- Air enters and leaves a cylinder's chamber through this part. Near the end of the stroke it must plug the piston's seal, so that the air left outside it brakes the piston over about 19 mm.
- Cap: M7 × 0.75 thread on the bore's axis, 9.7 mm deep. The narrowest drilling that feeds it is 3.8 mm.
- Piston: a floating seal for 10 mm, 4 mm long, in a groove that starts 1.2 mm behind the piston's face. Behind it, a well at least 11 mm wide ends 27 mm from that face.
- A rubber washer, 1.5 mm thick with an 8.8 mm hole, lies on the cap. The piston stops against it, and this part must keep it in place.
- Up to 8 bar supply and 1.5 m/s; 3,000 a year.

Its outside is round about one axis, so it is turned from 6061-T6 bar and anodised.

The outside is 10 mm, to suit the seal. It stands 26 mm off the cap. With the piston stopped on the 1.5 mm washer, 24.5 mm is inside the 27 mm well, and 2.5 mm stays free. The last 2.5 mm taper to 8.4 mm, so that the tip finds a seal that floats. What remains at full diameter gives the 19 mm of braking.

The air way is 4.2 mm, wider than the narrowest drilling that feeds it.

At the foot, a 9 mm seat as long as the washer is thick carries the washer. The 10 mm body in front of it keeps the washer from coming off.

The M7 end is 8.5 mm long, 1.5 mm of it a relief at the root so that the part seats squarely. Spanner flats would spoil the sealed outside, so a 5 mm hexagon socket is broached into the nose.

The model, in FreeCAD:

```python
"""Cushion spigot."""

import FreeCAD as App
import Part
from FreeCAD import Vector
from math import cos, radians, sin, tan

M7 = (7, 0.75)
SPIGOT_D, SPIGOT_L, SPIGOT_BORE, SPIGOT_THREAD, SPIGOT_RELIEF = 10, 26, 4.2, 8.5, (5.9, 1.5)
SPIGOT_NOSE, SPIGOT_LEAD = (8.4, 2.5), 0.5
SPIGOT_KEY, SPIGOT_KEY_DEEP, SPIGOT_PILOT = 5.08, 4, (5, 4.5)  # for a 5 mm key to ISO 2936
BUFFER_T = 1.5
BUFFER_SEAT = 9


def drilled(d, deep, z, point=140):
    """A hole down from z, with its drill point."""
    tip = d / 2 / tan(radians(point / 2))
    return turned([(0, z), (d / 2, z), (d / 2, z - deep), (0, z - deep - tip)])


def turned(outline):
    """A round body from its half section: (radius, z) about Z."""
    points = [Vector(x, 0, z) for x, z in outline]
    face = Part.Face(Part.makePolygon(points + points[:1]))
    return face.revolve(Vector(0, 0, 0), Vector(0, 0, 1), 360)


def socket(across, deep, z):
    """A hexagon socket down from z."""
    corner = across / 2 / cos(radians(30))
    points = [Vector(corner * cos(radians(60 * i)), corner * sin(radians(60 * i)), z) for i in range(6)]
    return Part.Face(Part.makePolygon(points + points[:1])).extrude(Vector(0, 0, -deep))


(relief, wide), (nose, taper), r = SPIGOT_RELIEF, SPIGOT_NOSE, M7[0] / 2
spigot = turned([(SPIGOT_BORE / 2, -SPIGOT_THREAD), (r - SPIGOT_LEAD, -SPIGOT_THREAD), (r, SPIGOT_LEAD - SPIGOT_THREAD), (r, -wide), (relief / 2, -wide), (relief / 2, 0),
                 (BUFFER_SEAT / 2, 0), (BUFFER_SEAT / 2, BUFFER_T), (SPIGOT_D / 2, BUFFER_T), (SPIGOT_D / 2, SPIGOT_L - taper), (nose / 2, SPIGOT_L), (SPIGOT_BORE / 2, SPIGOT_L)])
spigot = spigot.cut(drilled(*SPIGOT_PILOT, SPIGOT_L))
spigot = spigot.cut(socket(SPIGOT_KEY, SPIGOT_KEY_DEEP, SPIGOT_L))

result = spigot.removeSplitter()
Part.show(result)
```
